An air piston lifts one corner of an isolated table: 750 N at no more than 3.5 bar, over a 19 mm stroke. It rolls on a fabric-reinforced diaphragm inside a fixed 62 mm bore. When the piston is down, the fold's flank meets it 13 mm above its lower face. As the piston sinks, its effective area must grow enough to add at least 1.2 N/mm at 3.1 bar. The diaphragm's inner edge, 1.6 mm thick with a 30 mm hole, is clamped between the lower face and a flat 49 mm spacer, and must be squeezed by 10 to 25%. A 22 mm threaded tube runs up the axis and ends 20 mm above the lower face. A nut on it, 40 mm across and 5 mm thick, pulls the piston down. We need 1,200 a year.

With a 62 mm bore, a 50 mm piston leaves room for a fold of 3 to 4 mm radius and gives about 24 cm² of effective area, so 750 N floats at 3.1 bar.

A straight flank would add no stiffness. I taper the lower 15 mm by 6° a side, down to 46.8 mm at the foot. For each millimetre of travel the fold rolls a little over half a millimetre along the cone, and the area changes by 4.9 mm². At 3.1 bar that is 1.5 N/mm. The fold works between about 3 and 13 mm above the foot, so it stays on the cone.

Below the foot a 29.9 mm spigot, 1.4 mm long, centres the diaphragm and lands on the spacer, which limits the squeeze to 12.5%. The 41 mm recess on top, 8 mm deep, sinks the nut. The 22.2 mm bore slips over the tube.

It is turned from aluminium, with 1 mm radii on the outer edges that the diaphragm may touch.

The part in CadQuery (millimetres):

```python
"""Piston."""

from math import radians, tan
import cadquery as cq

PISTON_D, PISTON_H, RECESS_D, RECESS_DEPTH = 50, 23, 41, 8
TAPER, TAPER_H = 6, 15
PISTON_FOOT = PISTON_D - 2 * TAPER_H * tan(radians(TAPER))
EDGE, SOFT_EDGE = 0.5, 1  # broken edge; radius of edges that touch rubber
RIM_GAP = 1.4
SPIGOT_D = 29.9
STACK_BORE = 22.2

# slips over the threaded tube, and does not turn on the diaphragm
piston = (
    cq.Workplane("XZ")
    .polyline([(0, 0), (PISTON_FOOT / 2, 0), (PISTON_D / 2, TAPER_H), (PISTON_D / 2, PISTON_H), (0, PISTON_H)])
    .close()
    .revolve(360, (0, 0, 0), (0, 1, 0))
    .faces("<Z or >Z").edges().fillet(SOFT_EDGE)
    .union(cq.Workplane("XY").circle(SPIGOT_D / 2).extrude(-RIM_GAP))
    .faces(">Z").workplane(origin=(0, 0, PISTON_H))
    .cboreHole(STACK_BORE, RECESS_D, RECESS_DEPTH)
    .faces(">Z").edges(cq.selectors.RadiusNthSelector(0)).chamfer(EDGE)
)

result = piston
```
